- Closes a pool cleaner's dry housing (battery, electronics) and carries the pump motor; 60,000 a year.
- Datum: pump axis on the housing's rim, x rearward, z up, mm.
- Housing mouth: x -65 to 28, y ±102; flange 15.2 wide with a 3 mm gasket. Pilots for 3.5 screws: x -75.5 and 38.5 at y 0, ±44, ±88; x -18.5 at y ±112.5.
- Motor plate below: x -36 to 25, y ±72. Holes for 2.9 screws: (±20, ±22.5), (-5, ±62). Four 5.6 mm screw heads on a 36 mm circle; 14 mm spigot; 8 mm shaft, seal 8 x 16 x 5.
- Duct at z 23: three 3.5 screws, radius 44, at 70, 180, 290 degrees.
- M12 glands: (8, ±84), (-48, ±80), (-48, -44). 4 mm pins with 1.5 mm ring seals: (-52, 38), (-52, 52).
- Chassis walls at y ±127 need propping against suction.
- 0.3 bar outside; 8 W of motor heat.

Heat and sealing decide the underside: it is flat, so the motor's plate lies against it and passes its heat to the water above. All ribs stand on the wet side.

At 3 m the water presses on about 101 x 212 mm inside the gasket with 640 N. The plate is 3.5 mm thick, with four ribs 7 mm high across the short span. A 42 mm strip with one rib, spanning 93 mm, sees about 21 MPa, without counting the aluminium.

PC-ABS V0 is flame-retardant, which suits a lithium battery's enclosure. It is moulded, then the seal's seat and the spigot's bore are machined in one set-up, so that shaft and seal share an axis.

A skirt 3 mm deep centres the cover in the housing's mouth. Three tall bosses carry the duct. Raised seats give the sense pins' ring seals their grooves. Two ears reach to 0.3 mm from the chassis walls and prop them when the pump sucks.

CAD program (CadQuery, mm):

```python
"""Housing cover. PC-ABS cover: flat below for the pump plate, ribbed above, with a spigot, the pump's seal tower, bosses for plate and duct, and two ears that prop the chassis's walls.

The origin is the cleaner's, on the floor between its wheels: the pump axis stands at x -16, y 0, and the housing's rim lies at z 160."""

import math
import cadquery as cq

BOSS_DRAFT = 1
GAP = 0.3  # between mouldings that meet without touching
SIDES = (-1, 1)  # left, right
TAPPING = {2.9: (2.3, 3.2, 6.2), 3.5: (2.8, 3.9, 7.2), 4.2: (3.4, 4.6, 8.6)}
PUMP_X = -16
TUB_WALL = 3.5
FLOOR_Z = (18, 18 + TUB_WALL)
TUB_Y = 125.7  # inside, at the floor
BOX_X = (-81, 12)
BOX_Y = 102
BOX_TOP = 160
GROOVE_W = 3.8
RIM_LIP = 2.2
RIM_W = 2 * RIM_LIP + GROOVE_W
FLANGE_W = 15.2
BOX_SCREW_OUT = 10.5
BOX_SCREWS = [(x + s * BOX_SCREW_OUT, y) for x, s in zip(BOX_X, SIDES) for y in (-88, -44, 0, 44, 88)] + [(sum(BOX_X) / 2, s * (BOX_Y + BOX_SCREW_OUT)) for s in SIDES]
LID_Z = BOX_TOP + 3.5
PROP_X = (12, 22)  # the cover's ears, on which the chassis's side walls lean under the pump's suction
SEAL_D = 16
SEAL_W = 5
PUMP_PCD = 36
PUMP_PILOT_D = 14
COVER_RIBS_Y = (22.5, 62)
COVER_RIB_H = 7
PUMP_SCREWS = [(PUMP_X + x, s * COVER_RIBS_Y[0]) for x in (-20, 20) for s in SIDES] + [(PUMP_X - 5, s * COVER_RIBS_Y[1]) for s in SIDES]
DUCT_Z, DUCT_SCREWS = (183, 228.7), [(PUMP_X + 44 * math.cos(math.radians(a)), 44 * math.sin(math.radians(a))) for a in (70, 180, 290)]
GLANDS = {"port": (-8, -84), "left sonar": (-64, -80), "light": (-64, -44), "right sonar": (-64, 80), "button": (-8, 84)}
SENSE_PINS, SENSE_PIN = [(-68, 38), (-68, 52)], (4, 12, 8.6, 2)  # places; shank and head, across and long
PIN_GROOVE = (3.9, 1.15)


def block(x0, x1, y0, y1, z0, z1, r=0.0, draft=0.0):
    """A block of these sizes at z0 that narrows toward z1 by the draft."""
    def frame(z, less):
        sketch = cq.Sketch().rect(x1 - x0 - 2 * less, y1 - y0 - 2 * less)
        if r:
            sketch = sketch.vertices().fillet(r - less).reset()
        return sketch.moved(cq.Location(((x0 + x1) / 2, (y0 + y1) / 2, z)))

    less = abs(z1 - z0) * math.tan(math.radians(draft))
    return cq.Workplane("XY").placeSketch(frame(z0, 0), frame(z1, less)).loft(ruled=True)


def placed(points, solid):
    """A copy of the solid at each (x, y) point."""
    return cq.Workplane("XY").pushPoints(points).eachpoint(lambda loc: solid.moved(loc))


def pegs(points, d, z0, z1, draft):
    """Pins or holes, d across at z0, that narrow toward z1 by the draft."""
    length = abs(z1 - z0)
    way = cq.Vector(0, 0, 1 if z1 > z0 else -1)
    return placed(points, cq.Solid.makeCone(d / 2, d / 2 - length * math.tan(math.radians(draft)), length, cq.Vector(0, 0, z0), way))


def turned(profile, origin=(0, 0, 0)):
    """The (radius, z) outline turned about z."""
    return cq.Workplane("XZ", origin=origin).polyline(profile).close().revolve(360, (0, 0), (0, 1))


def bosses(points, size, z0, z1):
    """Screw bosses whose free ends lie at z0, and which run into a wall at z1."""
    return pegs(points, TAPPING[size][2], z0, z1, -BOSS_DRAFT)


def pilots(points, size, z, depth, way=1):
    """The cored holes for thread-forming screws, with their lead-in and their draft."""
    r, less = TAPPING[size][0] / 2 + 0.08, min(depth * 0.014, 0.28)
    profile = [(0, 0), (r + 0.35, 0), (r, 0.5), (r - less, depth), (0, depth)]
    return placed(points, turned([(x, z + way * h) for x, h in profile]).val())


def polar(r, degrees):
    return r * math.cos(math.radians(degrees)), r * math.sin(math.radians(degrees))


def tub_y(z):
    """Inside of the chassis wall at height z."""
    return TUB_Y + (z - FLOOR_Z[1]) * 0.009


BOX_R = 8


def box_ring(inner, outer, z, draft=0.0):
    """A band that hangs from the housing's mouth down to z, between two distances from the inside of its wall."""
    plan = lambda more, lean: block(BOX_X[0] - more, BOX_X[1] + more, -BOX_Y - more, BOX_Y + more, BOX_TOP, z, BOX_R + more, lean)
    return plan(outer, draft).cut(plan(inner, -draft))


SEAL_BORE_D = SEAL_D - 0.06
PUMP_BORES = [(SEAL_BORE_D, SEAL_W + 0.5), (PUMP_PILOT_D + 0.05, SEAL_W + 0.5 + LID_Z - BOX_TOP)]
PUMP_BOSS_Z = LID_Z + PUMP_BORES[0][1]


def stepped_bore(bores, origin):
    """Bores one behind the other under the origin, each with a lead-in."""
    profile, top = [(0, 0)], 0
    for d, depth in bores:
        profile += [(d / 2 + 0.5, -top), (d / 2, -top - 0.5), (d / 2, -depth)]
        top = depth
    return turned([*profile, (0, -top)], origin)


PIN_SEAT_Z = LID_Z + 3

rib_z = LID_Z + COVER_RIB_H
heads = [(PUMP_X + x, y) for x, y in (polar(PUMP_PCD / 2, a) for a in range(45, 360, 90))]

cover = (
    cq.Workplane("XY", origin=(sum(BOX_X) / 2, 0, BOX_TOP))
    .rect(BOX_X[1] - BOX_X[0] + 2 * FLANGE_W, 2 * (BOX_Y + FLANGE_W))
    .extrude(LID_Z - BOX_TOP)
    .edges("|Z")
    .fillet(BOX_R + FLANGE_W)
)

ear_y = tub_y(BOX_TOP) - GAP
ears = (
    cq.Workplane("XY", origin=(0, 0, BOX_TOP))
    .pushPoints([(sum(PROP_X) / 2, s * (BOX_Y + ear_y) / 2) for s in SIDES])
    .rect(PROP_X[1] - PROP_X[0], ear_y - BOX_Y)
    .extrude(LID_Z - BOX_TOP)
    .edges("|Z")
    .fillet(2)
)
cover = cover.union(ears).union(box_ring(-1.7, -GAP, BOX_TOP - 3, BOSS_DRAFT))

for y in COVER_RIBS_Y:
    for s in SIDES:
        cover = cover.union(block(BOX_X[0] - RIM_W, BOX_X[1] + RIM_W, s * y - 1, s * y + 1, LID_Z, rib_z, draft=1))

cover = (
    cover.union(pegs([(PUMP_X, 0)], SEAL_D + 6.4, LID_Z, PUMP_BOSS_Z, 1))
    .union(pegs(heads, 10.6, LID_Z, LID_Z + 1.8, 10))
    .union(bosses(PUMP_SCREWS, 2.9, rib_z, LID_Z))
    .union(bosses(DUCT_SCREWS, 3.5, DUCT_Z[0], LID_Z))
    .union(pegs(SENSE_PINS, 10.6, LID_Z, PIN_SEAT_Z, 1))
)

cover = (
    cover.cut(stepped_bore(PUMP_BORES, (PUMP_X, 0, PUMP_BOSS_Z)))
    .cut(pegs(heads, 6.6, BOX_TOP, BOX_TOP + 2.8, 3))
    .cut(pilots(PUMP_SCREWS, 2.9, BOX_TOP, 8.2))
    .cut(pilots(DUCT_SCREWS, 3.5, DUCT_Z[0], DUCT_Z[0] - LID_Z, -1))
)

result = (
    cover.copyWorkplane(cq.Workplane("XY", origin=(0, 0, PIN_SEAT_Z)))
    .pushPoints(SENSE_PINS)
    .cboreHole(SENSE_PIN[0] + 0.3, 2 * PIN_GROOVE[0], PIN_GROOVE[1])
    .pushPoints(BOX_SCREWS)
    .circle(TAPPING[3.5][1] / 2)
    .cutThruAll()
    .pushPoints(list(GLANDS.values()))
    .circle(12.3 / 2)
    .cutThruAll()
)
```
